- Purpose: bring two cables out of a robot's hull through one deck port, with both plugs lying level and pointing rearward.
- Datum: centre of the port, 26 mm across, in a flat 4 mm deck; x across, y ahead.
- M4 threads in the deck at x = ±29, y = 0, for screws 16 mm long, set with a locking and sealing compound. A 0.5 mm gasket lies between.
- Two M12 panel sockets: M16 x 1.5 thread 8 mm long, 19 mm hexagon outside, solder cups inside. Their plugs are 17 mm across.
- Twelve wires rise through the port and divide between the sockets.
- Loads: plugging by hand, snagged cables.
- Rain, mud and washing down.
- 30 a year.

Snagged cables and a sealed thread call for a solid box, so I mill it from a block of 6061, hollow side first, and anodise it. It measures 70 x 44 x 34 mm.

The sockets stand 28 mm apart. A 19 mm hexagon is 21.9 mm over its corners, so 6 mm remains between them. Their axes are 17 mm above the box's underside, which leaves the corners 6 mm over the gasket.

The rear wall is 9 mm thick and holds the whole 8 mm socket thread. The front and the top can be less: 5 mm and 3 mm. The pocket, 48 x 30 x 31 mm, gives the wires room to turn from the port to the solder cups.

The two M4 heads sit in deep bores, with 10 mm of metal under them, so a 16 mm screw reaches through the deck. Rain can stand in the bores, and the compound on the threads keeps it out of the hull. The bores leave only 1 mm to the pocket, but above the heads that wall carries nothing.

CAD program (build123d, mm):

```python
"""Deck socket box, built about the port's centre, with z = 0 on top of the gasket."""

from types import SimpleNamespace as Sizes
from build123d import *

CLEAR = {3: 3.4, 4: 4.5, 5: 5.5, 6: 6.6, 8: 9, 10: 11, 12: 12.5}  # ISO 273 clearance holes, but a closer one for M12
HEAD = {3: 5.5, 4: 7, 5: 8.5, 6: 10, 8: 13, 10: 16}  # ISO 4762 head diameters
DECK_BOX = Sizes(box=(70, 44, 34), at=(138, -22), sockets=(-14, 14), screws=58, high=17)
PORT = 16  # M16 x 1.5 thread of the M12 panel sockets and glands
DOWN = (Align.CENTER, Align.CENTER, Align.MAX)
X = Vector(1, 0, 0)
Y = Vector(0, 1, 0)


def corners(size, about=(0, 0)):
    return sorted({(about[0] + i * size[0] / 2, about[1] + j * size[1] / 2) for i in (-1, 1) for j in (-1, 1)})


def facing(origin, normal, x_dir):
    return Location(Plane(origin, x_dir, normal))


def on(face, points):
    """Places on a face, whose z points out of the metal."""
    return [face * Pos(*p) for p in points]


def above(z, points=((0, 0),)):
    return on(Pos(0, 0, z), points)


def slab(size, z0, z1, r=0.0, at=(0, 0), mode=Mode.ADD):
    with BuildSketch(Plane.XY.offset(z0)) as outline:
        with Locations(at):
            RectangleRounded(*size[:2], r) if r else Rectangle(*size[:2])
    extrude(outline.sketch, z1 - z0, mode=mode)


def drilled(places, d, depth):
    with Locations(*places):
        Cylinder(d / 2, depth, align=DOWN, mode=Mode.SUBTRACT)


def counterbored(places, m, depth, sink):
    drilled(places, CLEAR[m], depth)
    drilled(places, HEAD[m] + 1, sink)


size = DECK_BOX

w, d, h = size.box
with BuildPart() as box:
    slab((w, d), 0, h, 5)
    slab((size.screws - 10, d - 14), 0, h - 3, 5, (0, 2), Mode.SUBTRACT)
    counterbored(above(h, corners((size.screws, 0))), 4, h, h - 10)
    drilled([facing((x, -d / 2, size.high), -Y, X) for x in size.sockets], PORT, 13)
    drilled([facing((x, -d / 2, size.high), -Y, X) for x in size.sockets], PORT - 1.5, 17.5)

result = box.part
```
